This cover closes the back of a motorised prosthetic hand and rests on tables all day, indoors. Its outside, with the openings for the fingers, follows the agreed hand shape, 102 mm wide.

Datum: middle of the wrist face, at the hand's back; x to the thumb, y to the fingers, z to the palm. That face is the wrist plate's, which is 4.2 mm thick at its rim; the cover starts behind it, at y = 4.5. It meets the palm-side covers on a plane at z = 27.3 at the wrist, falling 0.07 per mm of y. The chassis underside is at z = 9.5; from y = 10.5 back to y = 4.5 the sheet, 40 mm wide there, bends up toward the palm. M2.5 × 10 cap screws go up through it at (23.1, 106), (-24.2, 100), (22.5, 69) and (-22.3, 66). Two more, at (±24.4, 11.5), join the heel cover at z = 19. An M2 screw comes down at (-44.5, 40.5).

The wearer must press a button through the cover at (6.5, 43), touching it at z = 4.2, and see a lamp at (1, 33.5). We need 100 a year.

A curved shell with posts inside, at 100 a year, suits powder-printed PA12: no mould, and no supports to remove from the posts. The wall is 2 mm.

The button needs no separate key. A slot 0.8 mm wide frees a tongue in the wall, 9 mm wide and 15 mm from nub to root. It is thinned to 1.2 mm, so a 0.8 mm press takes about 1.6 N; at the full 2 mm it would take nearly five times as much. A 3 mm nub reaches the button, and a 2 mm hole shows the lamp.

The four chassis posts end at z = 9.5 and bear on the sheet. Their screw heads sink in 5 mm counterbores to z = 6.5, which leaves 3 mm of nylon under each head and nothing to scratch a table. The two heel posts rise to z = 19. The M2 screw gets a threaded insert.

Lips inside three stretches of the edge stand 1.8 mm over the joint and keep the covers in line.

The part in CadQuery (millimetres):

```python
"""Back cover."""

import math
import cadquery as cq

PALM = [(4.5, -31, 31, 4, 52, 2.4, 2.4), (11, -32, 35, 3.5, 52, 2.5, 2.5), (20, -37, 42, 2, 52, 2.7, 2.8), (30, -43, 44, 1, 51, 2.9, 3),
        (42, -49, 46, 0, 49.5, 3.1, 3.2), (50, -51, 46.5, 0, 45.5, 3.4, 3.3), (57, -52.5, 47, 0, 41, 3.7, 3.3), (68, -54, 47.5, 0, 39, 4, 3.4),
        (84, -54, 48, 1, 39, 4.3, 3.5), (100, -53, 47.5, 3, 38, 4.8, 3.8), (120, -51, 46.5, 4.5, 36.5, 5.5, 4.2)]
WALL = 2
WRIST_Z, KNUCKLE_Z = 28, 20  # heights of the forearm's axis and of the knuckle pins
WIDEST_FALL = 0.07  # the palm's widest line falls so much for each mm toward the fingers
NOSE_AT, NOSE_R, NOSE_ROUND = (14, -33), 150, 4  # the arc of the palm's front edge, and its rounding
SEAM_GAP = 0.3
EDGE_SCREW = (-44.5, 40.5)
EDGE_COLLAR = 5  # diameter of the back cover's collar round the edge screw's insert; it stands in a recess of the heel cover's rim
POSTS = [(23.1, 106), (-24.2, 100), (22.5, 69), (-22.3, 66)]  # palm cover to chassis
HEEL_POSTS = [(-24.4, 11.5), (24.4, 11.5)]  # heel cover to back cover
BACK_SEAT_Z = 6.5
HEEL_JOINT_Z = 19
LIPS = [(-1, 50, 94), (1, 60, 96), (-1, 18, 34)]  # side, y from and to of the back cover's lips
KEY, KEY_SLOT, KEY_WALL, KEY_NUB = (15, 4.5), 0.8, 1.2, (3, 4.2)  # the opening key, a tongue of the back cover: length and half width, slot, thickness, nub's diameter and top
FINGERS = {"index": (35, 119.5, 0), "middle": (11.2, 122.5, 0), "ring": (-11.9, 118, 4), "little": (-36.8, 110.5, 3)}
FINGER_W = 18
CLEFT = (-24.8, 110.4, 3.4)  # a round groove in the palm's edge between ring and little finger: x, y, diameter
BASE_Z = -7.5
CHASSIS_T = 3
CHASSIS_TOP = KNUCKLE_Z + BASE_Z
FLANGE_HALF = 20
FLANGE_ROOT_Y = 14
WRIST_T = PALM[0][0]
RADIO_BOARD_AT = (-5, 43, 7.5)  # the board faces down, its x runs to the left
BUTTON = (-11.5, 0)
LAMP = (-6, -9.5)
KEY_AT = (RADIO_BOARD_AT[0] - BUTTON[0], RADIO_BOARD_AT[1] + BUTTON[1])
LAMP_AT = (RADIO_BOARD_AT[0] - LAMP[0], RADIO_BOARD_AT[1] + LAMP[1])


def section(y, x0, x1, z0, z1, above, below, mid):
    """The outline across y: x0 to x1 wide at the height mid, z0 to z1 high."""
    x, half, edges = (x0 + x1) / 2, (x1 - x0) / 2, []
    for high, power in ((z1 - mid, above), (z0 - mid, below)):
        turns = [k * math.pi / 200 for k in range(201)]
        fine = [cq.Vector(x + half * math.copysign(abs(math.cos(t)) ** (2 / power), math.cos(t)), y, mid + high * round(math.sin(t), 12) ** (2 / power)) for t in turns]
        run = [0]
        for a, b in zip(fine, fine[1:]):
            run.append(run[-1] + (b - a).Length)
        points = [fine[0]]
        for k in range(1, 14):
            s = run[-1] * k / 14
            i = sum(r <= s for r in run) - 1
            points.append(fine[i] + (fine[i + 1] - fine[i]) * ((s - run[i]) / (run[i + 1] - run[i])))
        points.append(fine[-1])
        ways = [cq.Vector(0, 0, way * math.copysign(run[-1] / 14, high)) for way in (1, -1)]
        edges.append(cq.Edge.makeSpline(points, tangents=ways, parameters=list(range(15)), scale=False))
    return cq.Wire.assembleEdges(edges)


def even(rows, count):
    """Rows at even steps, on curves through the given ones that never overshoot them."""
    steps = [math.hypot(b[0] - a[0], max(abs(v - u) for u, v in zip(a[1:5], b[1:5]))) for a, b in zip(rows, rows[1:])]
    rates = [[(v - u) / h for u, v in zip(a, b)] for a, b, h in zip(rows, rows[1:], steps)]
    slopes = [rates[0], *([2 * p * q / (p + q) if p * q > 0 else 0 for p, q in zip(a, b)] for a, b in zip(rates, rates[1:])), rates[-1]]
    out = []
    for i in range(count):
        s, k = i * sum(steps) / (count - 1), 0
        while k < len(steps) - 1 and s > steps[k]:
            s, k = s - steps[k], k + 1
        t, h = s / steps[k], steps[k]
        out.append([(1 + 2 * t) * (1 - t) ** 2 * a + t * (1 - t) ** 2 * h * p + t * t * (3 - 2 * t) * b + t * t * (t - 1) * h * q
                    for a, b, p, q in zip(rows[k], rows[k + 1], slopes[k], slopes[k + 1])])
    return out


def inset(rows, wall):
    """The rows of the room behind a wall."""
    near = [(rows[max(k - 1, 0)], rows[min(k + 1, len(rows) - 1)]) for k in range(len(rows))]
    return [(r[0], *(r[i] + wall * math.hypot(1, (b[i] - a[i]) / (b[0] - a[0])) * (1 if i % 2 else -1) for i in range(1, 5)), *r[5:]) for r, (a, b) in zip(rows, near)]


def skin(rows, count):
    return cq.Solid.makeLoft([section(*r) for r in even(rows, count)])


def widest(y):
    return WRIST_Z - WIDEST_FALL * (y - WRIST_T)


def parting(y):
    return widest(y) - 1


def palm_rows(wall):
    rows = inset([(*r, widest(r[0])) for r in PALM], wall)
    return [(rows[0][0] - wall / 2, *rows[0][1:]), *rows[1:]]


def palm_body(wall):
    """The palm inside a wall of that thickness, closed by the rounded arc of its front edge."""
    r, low, rounding = NOSE_R - wall, KNUCKLE_Z - 11, NOSE_ROUND - wall
    # the slope under the nose runs tangent into the rounding, at this angle
    dx, dy = r - rounding - (r - 30), low + 20
    turn = math.atan2(dy, dx) - math.asin(rounding / math.hypot(dx, dy)) - math.pi / 2
    start, middle = ((r - rounding + rounding * math.cos(a), low + rounding * math.sin(a)) for a in (turn, turn / 2))
    return (
        cq.Workplane("XZ", origin=(*NOSE_AT, 0))
        .moveTo(0, -20)
        .lineTo(r - 30, -20)
        .lineTo(*start)
        .threePointArc(middle, (r, low))
        .lineTo(r, 60)
        .lineTo(0, 60)
        .close()
        .revolve(200, (0, 0), (0, 1))
        .intersect(cq.Workplane(obj=skin(palm_rows(wall), 24)))
    )


wall_middle = palm_body(WALL / 2)


def rods(points, d, z0, z1):
    return cq.Workplane("XY").workplane(offset=z0).pushPoints(points).circle(d / 2).extrude(z1 - z0)


def bosses(points, d, z0, z1):
    """Round posts that end in the middle of the covers' wall."""
    return rods(points, d, z0, z1).intersect(wall_middle)


def finger_window(name):
    x, y, splay = FINGERS[name]
    return (
        cq.Workplane("XY", origin=(0, -11.5, BASE_Z - 0.3))
        .box(FINGER_W + 0.6, 17.5, 40, centered=(True, False, False))
        .edges("|Y and <Z")
        .fillet(1.5)
        .rotate((0, 0, 0), (0, 0, 1), splay)
        .translate((x, y, KNUCKLE_Z))
    )


split_plane = cq.Plane(origin=(0, 0, parting(0)), xDir=(1, 0, 0), normal=(0, WIDEST_FALL, 1))


def lip(side, y0, y1, outer, inner, z0, z1):
    """A band along one side of the palm, between two depths under its skin."""
    rim = [(r[2] if side > 0 else r[1], r[0]) for r in even(palm_rows(0), 30) if y0 <= r[0] <= y1]
    lean = math.hypot(1, (rim[-1][0] - rim[0][0]) / (rim[-1][1] - rim[0][1]))
    a, b = ([(x - side * depth * lean, y) for x, y in rim] for depth in (outer, inner))
    return (
        cq.Workplane(split_plane)
        .workplane(offset=z0)
        .spline(a)
        .lineTo(*b[-1])
        .spline(b[::-1])
        .close()
        .extrude(z1 - z0)
    )


def tongue(r, root):
    """The opening key's outline, r to each side of its middle and as far as its root."""
    return (
        cq.Workplane("XY", origin=(KEY_AT[0] - r, KEY_AT[1], -1))
        .box(root - KEY_AT[0] + r, 2 * r, 6, centered=(False, True, False))
        .edges("|Z and <X")
        .fillet(r - KEY[1] + 0.3)
    )


# the palm's shell below the parting of the covers, with a window for each finger
below = (
    cq.Workplane("YZ")
    .polyline([(-10, parting(-10)), (130, parting(130)), (130, -70), (-10, -70)])
    .close()
    .extrude(70, both=True)
)
cover = (
    palm_body(0)
    .cut(palm_body(WALL))
    .union(bosses([CLEFT[:2]], CLEFT[2] + WALL + 0.6, 0, 60))
    .cut(rods([CLEFT[:2]], CLEFT[2], 0, 60))
    .intersect(below)
)
for name in FINGERS:
    cover = cover.cut(finger_window(name))

for side, y0, y1 in LIPS:
    cover = cover.union(lip(side, y0, y1, 1.2, WALL + 1.5, -3, -0.4))
    cover = cover.union(lip(side, y0, y1, WALL + 0.35, WALL + 1.5, -0.4, 1.8))

edge_z = parting(EDGE_SCREW[1]) + 0.3
cover = (
    cover.union(bosses(POSTS, 7.6, -1, CHASSIS_TOP - CHASSIS_T))
    .union(bosses(HEEL_POSTS, 7.6, -1, HEEL_JOINT_Z))
    .union(bosses([EDGE_SCREW], 6, 8, edge_z - 1))
    .union(rods([EDGE_SCREW], EDGE_COLLAR, edge_z - 1, edge_z))
    .cut(rods([EDGE_SCREW], 3, edge_z - 4, edge_z))
    .cut(rods([EDGE_SCREW], 2.2, edge_z - 6, edge_z))
)
for points, seat in ((POSTS, BACK_SEAT_Z), (HEEL_POSTS, HEEL_JOINT_Z - 6)):
    cover = cover.cut(rods(points, 5, seat - 15, seat)).cut(rods(points, 2.9, seat, seat + 7))

# room for the chassis's bend
bend_z = CHASSIS_TOP - CHASSIS_T - SEAM_GAP
bend_room = cq.Workplane("XY", origin=(0, 0, bend_z)).box(
    2 * (FLANGE_HALF + SEAM_GAP), FLANGE_ROOT_Y, WRIST_Z - bend_z, centered=(True, False, False)
)
cover = cover.cut(bend_room).cut(rods([LAMP_AT], 2, -1, 5))

length, half = KEY
root = KEY_AT[0] + length
slot = tongue(half + KEY_SLOT, root).cut(tongue(half, root + 1))
thinning = tongue(half + KEY_SLOT / 2, root - 0.4).intersect(palm_body(KEY_WALL))
cover = (
    cover.cut(slot)
    .cut(thinning)
    .union(rods([KEY_AT], KEY_NUB[0], KEY_WALL / 2 + 0.2, KEY_NUB[1]))
)

result = cover
```
